A child opens this lid to change three AA cells in a toy's battery box. The box has one on each face, so 100,000 a year are needed.

Datum: box centre, z toward this face, x along the sliding direction.
- The opening runs from x = −28 to 18.6 and y = ±25.4. Beyond x = −21 it widens to y = ±30.3. Its corners at y = ±25.4 have a 4 mm radius.
- The box's top is at z = 16 and its side at x = −28, joined by an 8 mm radius. The opening reaches down that side to z = 8.
- The box's roof is 1.4 mm thick. There is room beneath it at x = 18.6 for y = ±(9.3 to 14.7), and at x = −21 beside the widened part.
- The side's sill has a groove 8.4 mm wide and 0.5 mm deep at x = −27.5 to −26.4.
- The largest cells reach z = 14.95.
- The lid slides 2 mm toward −x, then lifts. A thumb opens it with less than 15 N; it must not open by itself.

The cells leave little height: 16 − 14.95 = 1.05 mm, and that is the lid's thickness. It follows the box over the rounded edge and down the side. This bend stiffens so thin a panel.

I mould it in ABS, parted along the inner face. Four tabs, 1.6 mm thick, reach 1.8 mm under the roof, two at the front edge and two at the widened part. The 2 mm slide frees them all, and the lid then lifts straight off. At the widened part, the lid's rounded corner overhangs each tab by up to 0.33 mm. A slit 0.4 mm high would remain between them, which a mould that opens straight can't release, so I fill it, flush with the edge above.

A catch 8 mm wide drops 0.4 mm into the sill's groove. It has a ramp on both sides, so one push opens or shuts it. I expect about 10 N to open and 17 N to shut, to be tested on real lids.

The thumb pushes along a smooth face, so 16 grooves lie across its path. They are 0.4 mm deep and leave 0.65 mm of wall. A 12 mm square is sunk by 0.15 mm. The edge keeps 0.1 mm from the opening, and 0.05 mm from the sill.

CAD program (CadQuery, mm):

```python
"""Cell cover."""

import math
import cadquery as cq

PITCH = 8
BOX_X, BOX_Z, BOX_R, WALL = 28, 16, 8, 1.4
LUG_Z = PITCH
COVER_Y, COVER_END, COVER_R, EAR_END, EAR_Y, COVER_T, COVER_GAP = 25.4, 18.6, 4, -21, 30.3, 1.05, 0.1
GRIPS, GRIP_FIRST, GRIP_STEP, GRIP_Y, GRIP_W, GRIP_LONG, GRIP_SHORT, GRIP_DEEP = 8, 13, 2.8, 14.5, 1.4, 12, 3.5, 0.4
BADGE, ENGRAVED = 12, 0.15  # shallow, to leave the wall that fills
TAB_Y, TAB_W, TAB_T, TAB_IN, CATCH_W, CATCH_H, CATCH_LIP = 12, 5, 1.6, 1.8, 8, 0.4, 0.5


def cover_skin():
    """The top of the box and its rounded long side, one cover thick."""
    x, r, s = BOX_R - BOX_X, BOX_R - COVER_T, math.sqrt(0.5)
    return (
        cq.Workplane("XZ")
        .moveTo(-BOX_X, LUG_Z)
        .threePointArc((x - BOX_R * s, LUG_Z + BOX_R * s), (x, BOX_Z))
        .lineTo(COVER_END, BOX_Z)
        .lineTo(COVER_END, BOX_Z - COVER_T)
        .lineTo(x, BOX_Z - COVER_T)
        .threePointArc((x - r * s, LUG_Z + r * s), (x - r, LUG_Z))
        .close()
        .extrude(EAR_Y + 1, both=True)
    )


def cover_plan(gap=0):
    """The cover from above: a panel with round corners, and an ear at each end of its skirt."""
    edge, y, ear, ear_y, out = COVER_END - gap, COVER_Y - gap, EAR_END - gap, EAR_Y - gap, -BOX_X - PITCH
    half = [(out, ear_y), (ear, ear_y), (ear, y), (edge, y)]
    return (
        cq.Workplane("XY", origin=(0, 0, LUG_Z + gap / 2))
        .polyline([(a, -b) for a, b in half] + half[::-1])
        .close()
        .extrude(BOX_Z)
        .edges("|Z")
        .filter(lambda e: abs(abs(e.Center().y) - y) < 0.01)
        .fillet(COVER_R)
    )


def cover_tabs():
    """The edge from which each of a cover's tabs stands out, and its span in y."""
    return [(COVER_END, (TAB_Y - TAB_W / 2, TAB_Y + TAB_W / 2)), (EAR_END, (EAR_Y - 2.6, EAR_Y - 0.3))]


under = BOX_Z - WALL - 0.1
part = cover_skin()
edge, y = cover_tabs()[1]
for way in (1, -1):
    # fills the slit between an ear's tab and the rounded corner above; the plan trims it flush
    part = part.union(cq.Workplane("XY", origin=(edge, way * sum(y) / 2, under)).box(1, y[1] - y[0], 1.2))
part = part.intersect(cover_plan(COVER_GAP))

top = cq.Workplane("XY", origin=(0, 0, BOX_Z))
part = part.cut(top.rect(BADGE, BADGE).extrude(-ENGRAVED))
for k in range(GRIPS):  # grooves for the thumb
    part = part.cut(
        top.pushPoints([(GRIP_FIRST - k * GRIP_STEP, y) for y in (GRIP_Y, -GRIP_Y)])
        .slot2D(min(GRIP_LONG, GRIP_SHORT + (GRIPS - 1 - k) * 1.9), GRIP_W, 90)
        .extrude(-GRIP_DEEP)
    )

for way in (1, -1):
    for edge, y in cover_tabs():
        root, low, roof = edge - COVER_GAP, under - TAB_T, BOX_Z - 0.8
        tab = [
            (root - 1.8, roof),
            (root - 1.8, under - 0.6),
            (root - 0.6, low),
            (edge + TAB_IN, low),
            (edge + TAB_IN, under - 0.4),
            (edge + TAB_IN - 0.6, under),
            (root, under),
            (root, roof),
        ]
        part = part.union(
            cq.Workplane("XZ", origin=(0, way * sum(y) / 2, 0))
            .polyline(tab)
            .close()
            .extrude((y[1] - y[0]) / 2, both=True)
        )

lip, hem = CATCH_LIP - BOX_X, LUG_Z + COVER_GAP / 2  # the catch has a ramp each way: about 17 N to shut, 10 N to open
catch = [(lip, hem + 0.2), (lip, hem), (lip + 0.7, LUG_Z - CATCH_H), (lip + 1.05, hem), (lip + 1.05, hem + 2.85)]
part = part.union(cq.Workplane("XZ").polyline(catch).close().extrude(CATCH_W / 2, both=True))

result = part
```
